The suction fan needs a housing that carries its motor, turns the air upward past it for cooling, and keeps nearby wires in place.

Datum: the foot plane, on the fan's axis.

- Below: a flat plate with a locating ring 67.8 mm across and 1 mm high. Four 2.9 mm screws at (±34, ±23.8) mm.
- Inside: an impeller 62 mm across, from 1.2 to 10 mm height, its hub up to 12 mm. It turns clockwise seen from above, up to 25,000 rpm, and moves 3 l/s.
- On top: a motor of 36 × 26 mm and 100 g, face at 15 mm, with a 10 mm centring boss and two M2.5 holes 19 mm apart along X.
- Wires to hold: on the +Y side, from the axis out, leads of 1.6, 1, 1.2 and 1 mm; on -Y one of 1.6; on +X one of 1.2. Each lead is two wires of that thickness, one above the other; the one on -Y is three, 4.9 mm high.

100,000 a year.

The air leaves the impeller's rim spinning, and must go inward over its back and up past the motor. I make the housing a round cap with 2 mm walls. Under its top, 14 curved vanes, 2.2 mm high, take out the swirl. They end 0.8 mm above the impeller.

Four arc-shaped openings let the air out round the motor's foot, and a collar 9 mm high, 3.5 mm away from the can, keeps the stream on it. The openings give about 300 mm² outside the can, so 3 l/s passes at 10 m/s. The bridges between them carry the motor's seat and its two screws.

The cap's bore drops over the locating ring, and four ears 2.5 mm thick take the screws.

Ribs on top form combs, each slot as wide as its lead. ABS is enough in this air stream. Everything draws along the axis, so a plain two-part injection mould makes it without slides.

The model, in build123d:

```python
"""Fan housing."""

import math
from build123d import *

WALL = 2
DRAFT = 0.7
SUPPLY_D = 1.6
CLEAR = {2.9: 3.3, 2.6: 3, 2.5: 2.8, 2.2: 2.6}
MOTOR_BOSS = 10
SPLIT_Z = 32
LID_Z = SPLIT_Z + WALL
LUG_D = 7
HOUSING_R = 36
HOUSING_EDGE = 5
FAN_Z = 49
FAN_LUG_R = 41.5
FAN_LUG_ANGLE = 35
FAN_LUG_T = 2.5
FAN_LUGS = [(sx * FAN_LUG_R * math.cos(math.radians(FAN_LUG_ANGLE)), sy * FAN_LUG_R * math.sin(math.radians(FAN_LUG_ANGLE))) for sx in (1, -1) for sy in (1, -1)]
FAN_MOTOR_D = 36
FAN_HOLES = 19
COLLAR_R = 21.5
COLLAR_T = 1.8
COLLAR_H = 9
BLADE_T = 1.2
VANES, VANE_H, VANE_WAY = 14, 2.2, [(22.4, 0), (27, 8), (30, 26)]
COMBS, COMB_T, COMB_L, COMB_H = {90: ("supply", "switch", "lower motor", "mist"), -90: ("battery",), 0: ("upper motor",)}, 1.2, 6, 5.5  # by angle: the leads that each grips, from the collar out
WIRE_D = {"waist": 0.9, "battery": 1.6, "fan": 1.6, "supply": SUPPLY_D, "upper motor": 1.2, "switch": 1, "lower motor": 1.2, "mist": 1}
UP = (0, 0, 1)


def tan(angle):
    return math.tan(math.radians(angle))


def at_height(places, z):
    return [(x, y, z) for x, y in places]


def profile(points):
    """A half section through points (radius, height)."""
    with BuildSketch(Plane.XZ) as section:
        Polygon(*points, align=None)
    return section.sketch.face()


def ruled(sections):
    with BuildPart() as body:
        loft(sections, ruled=True)
    return body.solid()


def turned(points, at=(0, 0)):
    """A half section revolved about an upright axis."""
    with BuildPart() as body:
        revolve(profile(points), Axis.Z)
    return body.solid().moved(Location((*at, 0)))


def peg(d, root, tip, at=(0, 0), draft=DRAFT):
    """A boss or a cored hole, d across at its tip."""
    return turned([(0, root), (d / 2 + abs(tip - root) * tan(draft), root), (d / 2, tip), (0, tip)], at)


def rib(a, b, t, root, tip, draft=DRAFT):
    """A straight rib from a to b, t thick at its tip."""
    run = Vector(*b) - Vector(*a)
    place = Plane((Vector(*a) + Vector(*b)) / 2, x_dir=run, z_dir=UP)
    sections = [(2 * abs(tip - root) * tan(draft), root), (0, tip)]
    return ruled([Face.make_rect(run.length + more, t + more, place.offset(z)) for more, z in sections])


def lug(at, reach, root, tip):
    """A flat ear round a screw, which reaches back to its piece."""
    run = Vector(*reach)
    with BuildPart() as ear:
        with BuildSketch(Plane((*at, root), x_dir=run, z_dir=UP)):
            Circle(LUG_D / 2)
            Rectangle(run.length, LUG_D, align=(Align.MIN, Align.CENTER))
        extrude(amount=tip - root)
    return ear.part


def arc_slot(r0, r1, angle, z0, z1):
    """A sector of a ring, evenly about +X."""
    with BuildPart() as sector:
        revolve(profile([(r0, z0), (r1, z0), (r1, z1), (r0, z1)]), Axis.Z, angle)
    return sector.part.rotate(Axis.Z, -angle / 2)


def blade(way, t, z):
    """The section of a blade or vane that curves through places (radius, angle)."""
    with BuildSketch(Plane.XY.offset(z)) as section:
        SlotArc(Edge.make_three_point_arc(*(Vector(r, 0).rotate(Axis.Z, angle) for r, angle in way)), t)
    return section.sketch.face()


def comb_slots(angle):
    """The radius at which each lead lies in the comb at that angle."""
    slots, r = {}, COLLAR_R + COLLAR_T
    for name in COMBS[angle]:
        slots[name], r = r + WIRE_D[name] / 2, r + WIRE_D[name] + COMB_T
    return slots


# Vanes under its top take the swirl out of the air, which leaves between motor and collar and cools the motor
height = FAN_Z - LID_Z
with BuildPart() as room:
    add(peg(2 * (HOUSING_R - WALL) - 0.2, 0, height - WALL))
    fillet(room.edges().sort_by(Axis.Z)[-1], HOUSING_EDGE - WALL)
with BuildPart() as housing:
    add(peg(2 * HOUSING_R - 0.4, 0, height))
    fillet(housing.edges().sort_by(Axis.Z)[-1], HOUSING_EDGE)
    add([lug((x, y), (-x / 5, -y / 5), 0, FAN_LUG_T) for x, y in FAN_LUGS])
    add(room.part, mode=Mode.SUBTRACT)
    with PolarLocations(0, VANES):
        add(ruled([blade(VANE_WAY, BLADE_T, height - WALL), blade(VANE_WAY, BLADE_T - 0.1, height - WALL - VANE_H)]))
    revolve(profile([(COLLAR_R, height), (COLLAR_R + COLLAR_T, height), (COLLAR_R + COLLAR_T - 0.15, height + COLLAR_H), (COLLAR_R + 0.15, height + COLLAR_H)]), Axis.Z)
    # Combs, which keep the leads in place
    for angle in COMBS:
        for name, r in comb_slots(angle).items():
            with PolarLocations(r + (WIRE_D[name] + COMB_T) / 2, 1, angle):
                add(rib((0, -COMB_L / 2), (0, COMB_L / 2), COMB_T - 0.12, height - 1.5, height + COMB_H, 0.5))
    with PolarLocations(0, 4, 45):
        add(arc_slot(FAN_MOTOR_D / 2 - 0.5, COLLAR_R - 0.3, 70, height - WALL - 1, height + 1), mode=Mode.SUBTRACT)
    with Locations((0, 0, height)):
        Hole(MOTOR_BOSS / 2 + 0.1, WALL)
        with GridLocations(FAN_HOLES, 0, 2, 1):
            Hole(CLEAR[2.5] / 2, WALL)
    with Locations(*at_height(FAN_LUGS, FAN_LUG_T)):
        Hole(CLEAR[2.9] / 2, FAN_LUG_T)

result = housing.part
```
